On a four-cylinder diesel engine that runs at 1800 rpm, a governor actuator and its bracket, 1.7 kg together, must hang beside the intake manifold, in engine heat and vibration; the actuator pulls with up to 60 N along an axis 52 mm in front of the bracket's mounting face. The manifold's flat top has three M6 threads in a row 20 mm in from its side face, at −24 (shared with a cable clip), 0 (shared with the earth lug of the 50 A intake heater) and +30 mm, counted toward the radiator. From the same zero and the manifold's top, the bracket's two M6 × 10 bolts sit at +6.7 mm and 48.2 mm down, and at +29.9 mm and 65.7 mm down, and pass through 3 mm of bracket onto a vertical face 28 mm out from the row of threads; 1,200 a year.

The threads are on top of the manifold and the bracket needs a vertical face beside it, so one right-angled fold does the job. I cut the plate from 4 mm S235 by laser, fold a 56 mm flange over the manifold's top and powder-coat it, with a 20 mm circle round the flange's middle hole kept bare on both faces for the earth lug.

The plate hangs 4 mm clear of the manifold's side. A nut won't fit in that gap, so the two bracket holes are tapped M6 in the plate itself. The bolts stand 3 mm out behind it and still miss the manifold by 1 mm.

The plate is 78 mm wide, which takes all three 7 mm clearance holes in the flange. If pull and weight both acted straight down, the row of holes would see 77 N × 80 mm on 57 × 4²/6 = 152 mm³, or 41 MPa. That leaves a wide margin for the steady load, but doesn't settle vibration. About 65 mm of flange and plate can bend between the manifold and the bracket's bolts; with 78 × 4³/12 = 416 mm⁴ that is a spring of 210,000 × 416 / 65 = 1.34 million N·mm per radian, and 1.7 kg some 100 mm away swings on it at roughly 45 Hz. The engine shakes at 30 and 60 Hz, and passes 45 Hz at every start. So a plate with its actuator must be rapped and run on the engine before the batch is cut. If it rings near 30 Hz, the plate must be 5 mm, which lifts that to about 42 Hz; 6 mm would bring it to 55 Hz, too close to 60. If it rings near 60 Hz, the plate must be 6 mm, which lifts that to about 110 Hz. Either is thickened toward the manifold, so the bracket's bolts still clear by 1 mm, and must be rapped and run again. The plate reaches 168 mm down and has one lower corner cut off.

The model, in OpenSCAD:

```openscad
// Actuator plate. Hangs from the top of the intake manifold.
// x runs toward the radiator, from 6 mm beyond the middle thread; y runs up, from the
// flange's top, 4 mm above the manifold's; z runs out from the face that takes the bracket.

$fn = 96;

CLEAR_6 = 7;
ACTUATOR_PLATE_T = 4;
ACTUATOR_SLANT = 37;
BRACKET_T = 3;
BRACKET_HOLE_D = 6;

PLATE_X0 = -41;
PLATE_X1 = 37;
LIP_DEPTH = 56;
BEND_R = ACTUATOR_PLATE_T;  // inner radius
SETBACK = BEND_R + ACTUATOR_PLATE_T;

PLATE_BOLTS = [-6, 24];
LOOM_CLIP_BOLT = -30;
BOLT_Z = -28;
BRACKET_BOLTS = [-39, -10];

function arc(c, r, a0, a1, n = $fn / 4) =
    [for (i = [0 : n]) let (a = a0 + (a1 - a0) * i / n) c + r * [cos(a), sin(a)]];

// Flat sheet with its outer face on z = 0, up to the start of the bend.
module plate() {
    translate([0, 0, -ACTUATOR_PLATE_T])
        linear_extrude(ACTUATOR_PLATE_T)
            polygon([
                [-29, -168], [PLATE_X1, -168], [PLATE_X1, -SETBACK],
                [PLATE_X0, -SETBACK], [PLATE_X0, -156]
            ]);
}

// Bend and flange toward -z, with a tail that runs into the plate.
module lip() {
    t = ACTUATOR_PLATE_T;
    centre = [-SETBACK, -SETBACK];
    translate([PLATE_X0, 0, 0])
        rotate([90, 0, 90])
            linear_extrude(PLATE_X1 - PLATE_X0)
                polygon(concat(
                    [[-SETBACK - t, 0]],
                    arc(centre, BEND_R + t, 90, 0),
                    [[0, -LIP_DEPTH], [-t, -LIP_DEPTH]],
                    arc(centre, BEND_R, 0, 90),
                    [[-SETBACK - t, -t]]
                ));
}

difference() {
    union() {
        plate();
        lip();
    }

    // Manifold bolts and loom clip, through the flange
    for (x = concat(PLATE_BOLTS, [LOOM_CLIP_BOLT]))
        translate([x, 1, BOLT_Z])
            rotate([90, 0, 0])
                cylinder(d = CLEAR_6, h = ACTUATOR_PLATE_T + 2);

    // Actuator bracket bolts, through the plate
    translate([0, -118, 0])
        rotate([0, 0, -ACTUATOR_SLANT])
            for (x = BRACKET_BOLTS)
                translate([x, 53, BRACKET_T - 12])
                    cylinder(d = BRACKET_HOLE_D, h = 12);
}
```
